Two supply leads, each 3.4 mm thick and 7.2 mm apart across the craft, come down through a quadcopter's frame just ahead of its battery. Something must protect them from the frame's edges and from the battery. 150 needed yearly.

Datum: the middle of the frame's slot on its underside; x forward, y left, z up. The slot is 13 mm across the craft, 6 mm along it, round-ended, in a 4 mm plate. M2 countersunk screws pass up through the frame at x 8.4, y ±3.3 and can hold the part; their heads must not stand proud.

The battery's front face is at x -3.9. It is 31 mm wide and hangs from z -1.5 to -22.5, and the craft lands on it. In a crash it pushes forward with 13 N. Below the frame the leads turn left at z -12.6, one above the other, and must be tied down at y 18.6 so that a pull on the plug never reaches the solder.

One print does all three jobs. A bush fills the slot with 0.1 mm of play all round and has a 3.7 mm hole for each lead, so no lead touches the frame's edge. Below it a 2 mm foot takes the two screws, with their heads sunk.

At the foot's rear edge a 2 mm wall drops to z -16 and stops the battery. With 13 N at about 10 mm below the foot, 130 N mm over 15.2 x 2²/6 = 10 mm³ is 13 MPa, well within PA12, and a rib on the right helps. The wall ends 6.5 mm above the battery's underside, so it stays off the ground.

The wall runs on to the left as an arm behind the leads. A cable tie goes round arm and leads at y 18.6, and a small lip at the end keeps it from slipping off.

It is sintered with the bush up.

The part in FreeCAD (millimetres):

```python
"""Pack guard. Stops the pack short of the supply leads, keeps them off the frame's edges, and takes their tie on its arm"""

import FreeCAD as App
import Part
from FreeCAD import Vector

M2_CLEAR = 2.2
M2_SINK = 4.5
PLAY = 0.3
PUSH = 0.1
FRAME_T = 4.0
STACK_X = 1.5
LEAD_SLOT = (13.0, 6.0)  # the supply leads pass down through the frame
CRADLE_SCREW = (28.0, 3.3)
SUPPLY_X = 18.1
LEAD_X = STACK_X + SUPPLY_X
SUPPLY_WIRE = 3.4
PACK = (62.0, 31.0, 21.0)
PACK_FRONT = 15.7
XT60_PITCH = 7.2
GUARD_X, GUARD_HALF, GUARD_T = 31.5, 7.6, 2.0
LEAD_Z, TIE_Y, TIE_W, TIE_T = -12.6, 18.6, 2.5, 1.0  # where the two leads are tied to the guard
SIDES = (-1, 1)


def outline(points):
    """A polygon through the points, whichever way round they run."""
    return Part.Face(Part.makePolygon([*points, points[0]]))


def both_sides(x, y):
    return [(x, s * y) for s in SIDES]


GUARD_SCREWS = both_sides(*CRADLE_SCREW)

top, bottom, neck = LEAD_Z + SUPPLY_WIRE, LEAD_Z - SUPPLY_WIRE, TIE_Y + TIE_W / 2 + PLAY

# Plug in the frame's lead slot
r = LEAD_SLOT[1] / 2 - PUSH
h = LEAD_SLOT[0] / 2 - PUSH - r
slot = Part.Wire([
    Part.LineSegment(Vector(r, -h, 0), Vector(r, h, 0)).toShape(),
    Part.Arc(Vector(r, h, 0), Vector(0, h + r, 0), Vector(-r, h, 0)).toShape(),
    Part.LineSegment(Vector(-r, h, 0), Vector(-r, -h, 0)).toShape(),
    Part.Arc(Vector(-r, -h, 0), Vector(0, -h - r, 0), Vector(r, -h, 0)).toShape(),
])
plug = Part.Face(slot).extrude(Vector(0, 0, FRAME_T))
plug = plug.makeChamfer(PLAY, [e for e in plug.Edges if abs(e.CenterOfMass.z - FRAME_T) < 1e-4])

# Foot under the frame
wall, front = PACK_FRONT - LEAD_X, GUARD_X - LEAD_X
foot = Part.makeBox(front - wall, 2 * GUARD_HALF, GUARD_T, Vector(wall, -GUARD_HALF, -GUARD_T))
foot = foot.makeFillet(3, [e for e in foot.Edges if e.BoundBox.ZLength > GUARD_T / 2 and abs(e.CenterOfMass.x - front) < 1e-4])

# Wall with the tie arm
arm = outline([Vector(wall, y, z) for y, z in [
    (-GUARD_HALF, 0), (GUARD_HALF, 0), (PACK[1] / 2, top), (neck, top), (neck, top + TIE_T),
    (neck + 1.2, top + TIE_T), (neck + 1.2, bottom), (-GUARD_HALF, bottom)]])
arm = arm.extrude(Vector(GUARD_T, 0, 0))

# Gusset
gusset = outline([Vector(x, -GUARD_HALF, z) for x, z in [
    (wall, -GUARD_T), (front - 6, -GUARD_T), (wall + GUARD_T, bottom), (wall, bottom)]])
gusset = gusset.extrude(Vector(0, GUARD_T, 0))

guard = plug.multiFuse([foot, arm, gusset]).removeSplitter()

# Lead holes, and screw holes countersunk from below
holes = []
for x, y in both_sides(0, XT60_PITCH / 2):
    holes.append(Part.makeCylinder((SUPPLY_WIRE + PLAY) / 2, GUARD_T + FRAME_T, Vector(x, y, -GUARD_T)))
for x, y in GUARD_SCREWS:
    base = Vector(x - LEAD_X, y, -GUARD_T)
    holes.append(Part.makeCylinder(M2_CLEAR / 2, GUARD_T, base))
    holes.append(Part.makeCone(M2_SINK / 2, M2_CLEAR / 2, (M2_SINK - M2_CLEAR) / 2, base))
for hole in holes:
    guard = guard.cut(hole)

result = guard.removeSplitter()
Part.show(result)
```
